This winding turns a ring core into a variable autotransformer. A two-ended arm slides one carbon brush over each side of it. All sizes are from the ring's axis and middle plane.

- Feed: 220 V, 50 Hz, at 1.16 V a turn.
- Voltage between the brushes: 271 V with the arm at -85°, falling evenly through zero to 123 V reversed at +85°.
- Up to 8.5 A in the most loaded turns.
- The insulated core has a bore radius of 45.5 mm and an outer radius of 117.5 mm. Its faces lie at ±26.5 mm and rise to ±28 mm between radii 82.5 and 115 mm. The insulation is two moulded end forms; grooves 0.3 mm deep and 1° apart cross these raised rims and space the turns.
- The brushes are 33 mm wide, centred on radius 99.25 mm, and run on a flat face at +29.1 mm.
- Columns in the bore reach a radius of 42.1 mm.
- Feed leads and cross-links leave at the outside.
- A thermal switch cuts off at 85 °C.
- 4,500 are needed yearly.

From 271 V one way to 123 V the other is 234 + 106 = 340 turns over 170° of travel, or two turns a degree. So each brush gets its own half winding with turns 1° apart. The halves are of opposite hand; with the same hand both brush voltages would rise together and their difference would stay constant. The left half lies (234 - 106)/2 = 64 turns higher. Each has 176 turns, 3° more than the travel at each end.

Enamelled copper wire of 1.35 mm carries 8.5/1.43 = 5.9 A/mm². At radius 82 mm, 1° is 1.43 mm, just enough for these turns side by side, so the flat track starts there. It ends at 116.5 mm, before the rounded corner. In the bore the turns need two layers and 3 mm; outside, one layer takes 1.5 mm.

The halves are wound on a ring winder and bonded with resin, and the track is then faced and polished at +28.9 mm. At the brief's +29.1 mm that would bare no copper: from the grooves' floor at 27.7 mm the wire's copper reaches only 29.05 mm, or 29.08 mm on its enamel. The facing stops at radius 82 mm: nearer the bore the turns rise to +29 mm and keep their enamel. Each turn then has a bare flat 0.9 mm wide and keeps 1.32 mm² under it, which carries 6.4 A/mm²; the sprung brushes follow the 0.2 mm. Six 3 mm openings in the outer layer let out two taps and four link ends, 16 mm below and above the middle.

CAD program (OpenSCAD, mm):

```openscad
// Regulator winding. Two half windings of opposite hand, with a resin-filled gap of four pitches at the front and the back; on the upper rim each turn has a bare flat.

$fn = 96;
ROUND_FN = 240;  // around the coil's axis
ARC_STEP = 9;  // degrees, along a rounded corner
EPS = 0.1;

REGULATOR_TURNS = 176;
TURN_PITCH = 1;
// from neutral to line, at 1.68 T; and by which the left half lies above the right
LINE_TURNS = 190;
HALF_OFFSET = 64;
CORE_RI = 48;
CORE_RO = 115;
CORE_H = 48;
FORM_WALL = 2.5;
// the form's raised rim, under the brush track; the grooves run out on its two slopes
RIM_R = 82.5;
RIM_RAMP = 4;
RIM_H = 1.5;
RIM_FALL = 1;
// one layer outside, two in the bore
OUTER_BUILD = 1.5;
FACE_BUILD = 2.5;
BORE_BUILD = 3;
RIM_BUILD = 1.1;  // what stands out of the grooves
COIL_R = CORE_RO + FORM_WALL + OUTER_BUILD;
COIL_H = CORE_H + 2 * (FORM_WALL + RIM_H + RIM_BUILD);
COIL_CORNER = 2.5;
TRACK_RI = RIM_R - 0.5;
TRACK_CUT = 0.2;  // faced off the upper rim's turns, from TRACK_RI outward, to bare their copper
TRACK_Z = COIL_H / 2 - TRACK_CUT;
// the turns part where the leads leave: the taps under the coil's middle, the links over it
COIL_EXIT_D = 3;
COIL_EXIT_Z = 16;
HALF_END = REGULATOR_TURNS * TURN_PITCH / 2;
NEUTRAL_TAP = 360 - (LINE_TURNS - HALF_OFFSET) * TURN_PITCH / 2;
LINE_TAP = 180 - (LINE_TURNS - HALF_OFFSET) * TURN_PITCH / 2;
COIL_LINKS = [for (middle = [0, 180])
    [middle + HALF_END, middle + 180 - HALF_END + HALF_OFFSET * TURN_PITCH]];

COIL_EXITS = concat(
    [for (tap = [NEUTRAL_TAP, LINE_TAP]) [tap, -COIL_EXIT_Z]],
    [for (link = COIL_LINKS) for (end = link) [end, COIL_EXIT_Z]]
);

function xy(c) = [c[0], c[1]];
function unit(v) = v / norm(v);

// The arc that rounds corner b between its neighbours a and c.
function corner_arc(a, b, c, radius) =
    let (
        u = unit(a - b),
        w = unit(c - b),
        half = acos(u * w) / 2,
        centre = b + unit(u + w) * radius / sin(half),
        from = b + u * radius / tan(half) - centre,
        to = b + w * radius / tan(half) - centre,
        start = atan2(from[1], from[0]),
        sweep = 180 - 2 * half,
        turn = sign(cross(from, to)) * sweep,
        steps = ceil(sweep / ARC_STEP)
    )
    [for (i = [0 : steps])
        centre + radius * [cos(start + turn * i / steps), sin(start + turn * i / steps)]];

// A closed outline through [r, z, corner radius]; radius 0 is a sharp corner.
module outline(corners) {
    n = len(corners);
    polygon([for (i = [0 : n - 1])
        let (
            c = corners[i],
            points = c[2] == 0 ? [xy(c)] : corner_arc(
                xy(corners[(i + n - 1) % n]), xy(c), xy(corners[(i + 1) % n]), c[2])
        )
        for (p = points) p]);
}

// The upper corners, and below them the mirror image of the second list.
module section(upper, mirrored) {
    lower = [for (i = [len(mirrored) - 1 : -1 : 0]) [mirrored[i][0], -mirrored[i][1], mirrored[i][2]]];
    outline(concat(upper, lower));
}

// The end form's top, from the outside to the bore.
top = CORE_H / 2 + FORM_WALL;
form_crown = [
    [CORE_RO + FORM_WALL, top + RIM_H - RIM_FALL, 1],
    [CORE_RO, top + RIM_H, 0],
    [RIM_R, top + RIM_H, 0],
    [RIM_R - RIM_RAMP, top, 3],
    [CORE_RI - FORM_WALL, top, 1.5]
];

face = CORE_H / 2 + FORM_WALL + FACE_BUILD;
// The winding's top, with its rim at the height given.
function crown(rim) = [
    [COIL_R, rim, COIL_CORNER],
    [TRACK_RI, rim, 0],
    [RIM_R - RIM_RAMP, face, 0],
    [CORE_RI - FORM_WALL - BORE_BUILD, face, 4]
];

module winding() {
    difference() {
        rotate_extrude($fn = ROUND_FN)
            difference() {
                section(crown(TRACK_Z), crown(COIL_H / 2));  // only the upper rim is faced
                section(form_crown, form_crown);
            }
        for (exit = COIL_EXITS)
            rotate([0, 0, exit[0]])
                translate([COIL_R - 2 * OUTER_BUILD, 0, exit[1]])
                    rotate([0, 90, 0])
                        cylinder(d = COIL_EXIT_D, h = 2 * OUTER_BUILD + EPS);
    }
}

winding();
```
